- Foot of a robot pedestal: it spreads the robot's load onto a workshop floor and lets the pedestal be levelled. 200 a year.
- Datum: centre of the plate, x and y level.
- Above it stands a welded square column, 300 mm outside, 8 mm wall, 30 mm corner radius, centred.
- Four M16 floor studs at (-150, ±220) and (220, ±150). They stand 38 mm out of the floor and take a 3 mm washer of 30 mm diameter and a 14.8 mm nut.
- Four M12 levelling screws at (150, ±220) and (-220, ±150), 25 mm long, turned from above.
- Worst load, for an instant when the arm hits a stop: 8.2 kN m of tilt in any direction, or 6.7 kN m of twist.
- Floor space: 600 × 600 mm.
- Indoors, dusty, moved often.

The plate has to carry a tilting blow from the column out to four studs. Once levelled, it stands on its screws, not on its edge. At worst it tips over the two screws at x = 150, and the two studs 0.30 m behind them share the blow: 8.2 / (2 × 0.30) = about 13.7 kN each.

The two screws press on the floor at least as hard, with tips about 10 mm across: 13,700 / (π × 5²) = 174 MPa, where concrete bears about 30. The screws alone therefore don't spread the load. Once the plate is level, a steel shim 50 mm square must go under it beside each screw, on the side of the nearest corner, and the screws are then backed off: 13,700 / 50² = 5.5 MPa. The studs leave 38 - 15 - 3 - 14.8 = 5.2 mm of height for shims. The shims lie no nearer to the studs than the screws do, so the studs' load doesn't rise.

S235 welds readily to the column, and a laser cuts outline and holes in one go. The levelling holes are then tapped.

The plate is 500 mm square, which leaves 30 mm from the outermost stud centres to the edge. Its corners are rounded to 20 mm.

It is 15 mm thick. A stud stands about 74 mm from the column's rounded corner, so a strip 148 mm wide sees 13,700 × 74 / (148 × 15² / 6) = 183 MPa, below the yield of 235. The same thickness gives the M12 screws 1.25 diameters of thread and leaves the studs long enough for washer and nut. The stud holes are 18 mm.

CAD program (FreeCAD, mm):

```python
"""Floor plate."""

import FreeCAD as App
import Part
from FreeCAD import Vector

CLEAR = {2: 2.4, 2.5: 2.9, 3: 3.4, 4: 4.5, 5: 5.5, 6: 6.6, 8: 9, 10: 11, 12: 13.5, 16: 18}
FLOOR_W, FLOOR_T, FLOOR_R = 500, 15, 20
ANCHOR_NEAR, ANCHOR_FAR = 150, 220


def sunk(shape, z, points, d, depth):
    """Flat-bottomed holes."""
    return shape.cut([Part.makeCylinder(d / 2, depth, Vector(x, y, z - depth)) for x, y in points])


ANCHORS = [(x, side * y) for x, y in ((-ANCHOR_NEAR, ANCHOR_FAR), (ANCHOR_FAR, ANCHOR_NEAR)) for side in (-1, 1)]
LEVELLERS = [(-x, y) for x, y in ANCHORS]


def make_floor_plate():
    plate = Part.makeBox(FLOOR_W, FLOOR_W, FLOOR_T, Vector(-FLOOR_W / 2, -FLOOR_W / 2, 0))
    corners = [e for e in plate.Edges if abs(e.CenterOfMass.z - FLOOR_T / 2) < 1e-4]
    plate = plate.makeFillet(FLOOR_R, corners)
    plate = sunk(plate, FLOOR_T, ANCHORS, CLEAR[16], FLOOR_T)
    plate = sunk(plate, FLOOR_T, LEVELLERS, 12, FLOOR_T)
    return plate


result = make_floor_plate()
Part.show(result)
```
